The little finger of a robot hand needs a soft gripping face on its hard plastic end piece, which is of PA6-GF30. It presses on objects with 10 N, 20 mm up from the finger's last joint, and gets dragged sideways across them.

Measure from that joint's axis: x along it, y toward the nail, z toward the tip, which is at z = 28. The end piece is 12.2 mm wide at z = 7 and rounds off to the tip. Its edge toward you runs from y = 1 at z = 7 through y = 0.9 at z = 15 to y = -2.6 at the tip; its corners at z = 7 and z = 15 are rounded with radii of 2 and 20 mm. Behind that edge it has a pocket 6.4 mm wide, from z = 8 to 21.6, whose floor falls from y = 5.2 to y = 1. Below z = 7 the finger's front skin lies at y = -5, and you continue it flush.

Indoor use; 500 a year.

A face that yields and grips calls for a soft rubber. I take silicone, moulded directly onto the primed end piece, so there is no separate gluing and the edge closes flush.

The pad fills the pocket with a plug 6.4 mm wide. The plug keys it against sideways drag, which a bond on the rim alone would have to take in peel. It also makes the middle about 10 mm deep, so the pad gives where it is pressed.

The front starts at y = -5 to meet the finger's skin, and swells to about y = -8 near z = 21, just past the point of contact.

Grooves 0.45 mm wide and about 0.2 mm deep break up the surface. They form nested arches at a pitch of 1.15 mm round z = 14.5, with legs that spread by 10 degrees, and one straight groove below them. Because the arches curve, some edges lie across the drag whichever way it comes.

CAD program (CadQuery, mm):

```python
"""Little pad. The middle joint is the finger's last joint, and the outer segment is its end piece."""

import math

import cadquery as cq

OUTER = 28  # middle joint to tip
CURL = 2.6  # how far the tip stands toward the palm
OUTER_ROOT = (6.1, -5, 7.1, 0.3, 3, 2.8)
FINGERTIP = [(17, 5.9, -4.5, 7.2, 0.9, 0.3), (12.5, 5.8, -5, 7.3, 1.4, 0.6), (9.5, 5.8, -5.5, 6.6, 1.1, 0.8), (6.5, 5.7, -5.6, 5.5, 0.6, 0.92), (4, 5.3, -5.1, 4.5, 0.2, 1),
             (2, 4.3, -4, 3.3, -0.2, 1), (0.8, 3, -2.8, 2.1, -0.4, 1), (0.2, 1.6, -1.6, 1.1, -0.4, 1), (0, 0.8, -1, 0.5, -0.4, 1)]
PAD_START, PAD_CORNER = 7, 2  # above the middle joint; radius
PAD_SEAM = (1, 2.3, -0.1)  # y of the pad's edge on a tip without curl: at its start, 13 below the tip, and at the tip
PAD_PLUG = 3.2  # half width of the pad's plug
PRINT_PITCH, PRINT_GROOVE, PRINT_SPLAY = 1.15, 0.45, 10  # the pads' fingerprint grooves; how far the legs of their arches spread
WHORL_FROM, WHORL_HEART, RIB_PITCH = 19, 13.5, 0.95  # below a finger's tip; of the straight ribs under the whorl


def smooth(rows, at):
    """The row at that value of its first column, on curves through the given rows that never overshoot."""
    k = min(max(sum(r[0] <= at for r in rows) - 1, 0), len(rows) - 2)
    step = rows[k + 1][0] - rows[k][0]
    t = min(max((at - rows[k][0]) / step, 0), 1)

    def slope(i, c):
        rates = [(b[c] - a[c]) / (b[0] - a[0]) for a, b in zip(rows[max(i - 1, 0):i + 1], rows[max(i - 1, 0) + 1:i + 2])]
        p, q = rates[0], rates[-1]
        return 2 * p * q / (p + q) if p * q > 0 else 0

    return [(1 + 2 * t) * (1 - t) ** 2 * a + t * (1 - t) ** 2 * step * slope(k, c) + t * t * (3 - 2 * t) * b + t * t * (t - 1) * step * slope(k + 1, c)
            for c, (a, b) in enumerate(zip(rows[k], rows[k + 1]))]


def distances(points):
    """How far along a line of points each of them lies."""
    run = [0]
    for a, b in zip(points, points[1:]):
        run.append(run[-1] + math.dist(a, b))
    return run


def spaced(points, count):
    """count + 1 points at even steps along a line of points."""
    run = distances(points)
    out = []
    for s in (run[-1] * k / count for k in range(count + 1)):
        i = min(sum(r <= s for r in run) - 1, len(points) - 2)
        t = (s - run[i]) / (run[i + 1] - run[i])
        out.append(tuple(a + (b - a) * t for a, b in zip(points[i], points[i + 1])))
    return out


def half_section(row, side, draft=0.03):
    """Points over the front (-1) or back (1) of a section, which leans in from its widest line by the draft."""
    z, half, front, back, mid, *full = row
    high, power = (back - mid, full[1]) if side > 0 else (front - mid, full[0])
    turns = [k * math.pi / 200 for k in range(201)]
    rise = [math.sin(t) ** (2 / power) if 0 < k < 200 else 0 for k, t in enumerate(turns)]
    return [((half - draft * abs(high) * r) * math.copysign(abs(math.cos(t)) ** (2 / power), math.cos(t)), mid + high * r, z) for t, r in zip(turns, rise)]


def curve(points):
    """A spline with one unit of its parameter from each point to the next."""
    return cq.Edge.makeSpline([cq.Vector(*p) for p in points], parameters=list(range(len(points))))


def section(front, back):
    """A closed outline through two rows of points with the same ends."""
    return cq.Wire.assembleEdges([curve(front), curve(back)])


def limb(rows, steps=16):
    """A smooth solid along z through rows of sections."""
    run = distances([r[:2] for r in rows])
    table = [(s, *r) for s, r in zip(run, rows)]
    even = [smooth(table, run[-1] * k / steps)[1:] for k in range(steps + 1)]
    return cq.Solid.makeLoft([section(*(spaced(half_section(r, side), 14) for side in (-1, 1))) for r in even])


def outline(corners):
    """A closed outline through corners (y, z) or (y, z, radius), of which the first is sharp."""
    path = cq.Workplane("YZ").moveTo(*corners[0])
    for a, b, c in zip(corners, corners[1:], corners[2:] + corners[:1]):
        if len(b) < 3:
            path = path.lineTo(*b)
            continue
        p = cq.Vector(*b[:2])
        back, on = (cq.Vector(*a[:2]) - p).normalized(), (cq.Vector(*c[:2]) - p).normalized()
        half = back.getAngle(on) / 2
        start, end = p + back * (b[2] / math.tan(half)), p + on * (b[2] / math.tan(half))
        middle = p + (back + on).normalized() * (b[2] / math.sin(half) - b[2])
        path = path.lineTo(start.x, start.y).threePointArc((middle.x, middle.y), (end.x, end.y))
    return path.close()


def wedge(half, y, z, lean):
    """A block whose sides are drafted for a mould that opens along y: half is its half width at y = 0."""
    left, right = ([(side * (half + lean * v), v) for v in y] for side in (-1, 1))
    return cq.Workplane("XY", origin=(0, 0, z[0])).polyline([left[0], right[0], right[1], left[1]]).close().extrude(z[1] - z[0])


def bead(points, d, toward):
    """A round cord along a curve through these points; its seam looks toward that direction."""
    path = curve(points)
    rings = []
    for k, p in enumerate(points):
        along = path.tangentAt(k, mode="parameter")
        x_dir = along.cross(cq.Vector(*toward)).cross(along)
        rings.append(cq.Workplane(cq.Plane(origin=p, xDir=x_dir, normal=along)).circle(d / 2).val())
    return cq.Solid.makeLoft(rings)


def whorl(base, heart, top, pitch):
    """Lines of points (x, z): nested arches about the heart, whose legs spread down to the base."""
    lines = []
    for r in (pitch * (k + 0.7) for k in range(int((top - heart) / pitch))):
        turns = [math.radians(a) for a in range(PRINT_SPLAY, 181 - PRINT_SPLAY, 5)]
        crown = [(r * math.cos(a), heart + r * math.sin(a)) for a in turns]
        x = crown[0][0] + (crown[0][1] - base) * math.tan(math.radians(PRINT_SPLAY))
        lines.append([(x, base), *crown, (-x, base)])
    return lines


def front_point(body, x, z):
    """The point on the front of a body at that x and z."""
    ray = cq.Edge.makeLine(cq.Vector(x, -20, z), cq.Vector(x, 20, z))
    return (x, min(v.Y for v in ray.intersect(body).Vertices()), z)


def fingerprint(body, rows, lines):
    """Grooves where these lines (x, z) fall on the front of a fingertip."""
    grooves = []
    for line in lines:
        points = [front_point(body, x, z) for x, z in spaced(line, 90) if abs(x) < smooth(rows, z)[1] - 0.18]
        grooves.append(bead(spaced(points, 18), PRINT_GROOVE, (0, -1, 0)))
    return grooves


tip_rows = [(OUTER - d, half, front - CURL * share, back - CURL * share, mid - CURL * share, 2.3, 2.4) for d, half, front, back, mid, share in FINGERTIP]
outer_rows = [(-7, *OUTER_ROOT), (PAD_START - 2, *OUTER_ROOT), *tip_rows]
outer_body = limb(outer_rows, 24)

# Corners (y, z) of the line between pad and outer segment.
start, middle, tip = PAD_SEAM
pad_seam = [(start, PAD_START), (middle - 0.55 * CURL, OUTER - 13), (tip - CURL - 0.2, OUTER + 1)]

# The pocket in the outer segment, which the pad fills.
(y0, _), (y1, z1), (y2, z2) = pad_seam
end = OUTER - 6.5
floor = [(y0 + 4.2, PAD_START + 1.1), (y1 + 3.2, z1 + 0.5), (y1 + (y2 - y1) * (end - z1) / (z2 - z1) + 1.9, end)]
pad_plug = (
    outline([(-12, PAD_START + 0.8), *((y, z, 0.8) for y, z in floor), (-12, end + 1)])
    .extrude(5, both=True)
    .intersect(wedge(PAD_PLUG, (-13, 8), (0, OUTER), -0.05))
)

pad_zone = (
    outline([(-20, PAD_START - 0.3), (*pad_seam[0], PAD_CORNER), (*pad_seam[1], 20), pad_seam[2], (-20, OUTER + 1)])
    .extrude(10, both=True)
    .union(pad_plug)
)

base, half = OUTER - WHORL_FROM, OUTER_ROOT[0]
ribs = [[(half, z), (-half, z)] for z in (base - k * RIB_PITCH for k in range(1, int((base - PAD_START) / RIB_PITCH)))]
pad_grooves = fingerprint(outer_body, outer_rows, ribs + whorl(base, OUTER - WHORL_HEART, OUTER, PRINT_PITCH))

result = cq.Workplane(obj=outer_body).intersect(pad_zone)
for groove in pad_grooves:
    result = result.cut(groove)
```
